Inside the right cheek of a robot's wrist, the outer bearing of a gear shaft needs a holder that can come out again, because the gear is fitted through the same hole. Positions run outward from the wrist's centre. The housing has a smooth 95 mm bore with a retaining ring whose inner side is at 113 mm. The bearing, 42 mm outside and 15 mm wide, begins at 88 mm, and a shim of about 0.5 mm with a 36 mm hole lies behind it. The 20 mm shaft ends at 103 mm. Gear forces push outward with up to 2 kN and sideways with about 1 kN. It sits in oil, behind a separate sealing cap. The maker builds 300 robots a year.

Between the bearing's inner edge at 88 mm and the retaining ring at 113 mm there is room for a plain disc 25 mm thick. I turn it from 6061-T6 bar: light, and strong enough, since the bearing backs onto solid metal.

The outside is 95 mm with only 0.008 mm of interference, so a light press seats it squarely. The ring takes the outward push.

The 42 mm bore is 15.5 mm deep, for bearing and shim. A 36 mm recess, 1.5 mm deeper, matches the shim's hole, keeps the bearing's cage free and clears the shaft's end by 2 mm. That leaves an 8 mm floor. An M8 thread through its middle takes a screw to draw the carrier out, as nothing else on it can be gripped. The cap outside seals that hole.

CAD program (CadQuery, mm):

```python
"""Bearing carrier. z runs inward from its outer face, which lies against the retaining ring at 113 mm."""

import cadquery as cq

LEAD_IN = 0.6
SNUG, BALL_FIT = 0.02, 0.008  # interference of the bearing in the carrier, and of the carrier in the housing
SHIM = 0.5  # nominal: it is chosen at assembly, for the preload of the shaft's bearings
CARRIER_D = 95

outer_r = (CARRIER_D + BALL_FIT) / 2
seat_r = (42 - SNUG) / 2
shoulder = 10 - SHIM

# A turned body with a blind, stepped bore and a lead-in on every edge
body = (
    cq.Workplane("XZ")
    .polyline([
        (0, 0),
        (outer_r - LEAD_IN, 0),
        (outer_r, LEAD_IN),
        (outer_r, 25 - LEAD_IN),
        (outer_r - LEAD_IN, 25),
        (seat_r + LEAD_IN, 25),
        (seat_r, 25 - LEAD_IN),
        (seat_r, shoulder),
        (18 + LEAD_IN, shoulder),
        (18, shoulder - LEAD_IN),
        (18, 8),
        (0, 8),
    ])
    .close()
    .revolve(360, (0, 0, 0), (0, 1, 0))
)

# M8, tapped through the floor
result = body.faces("<Z").workplane(origin=(0, 0, 0)).hole(8)
```
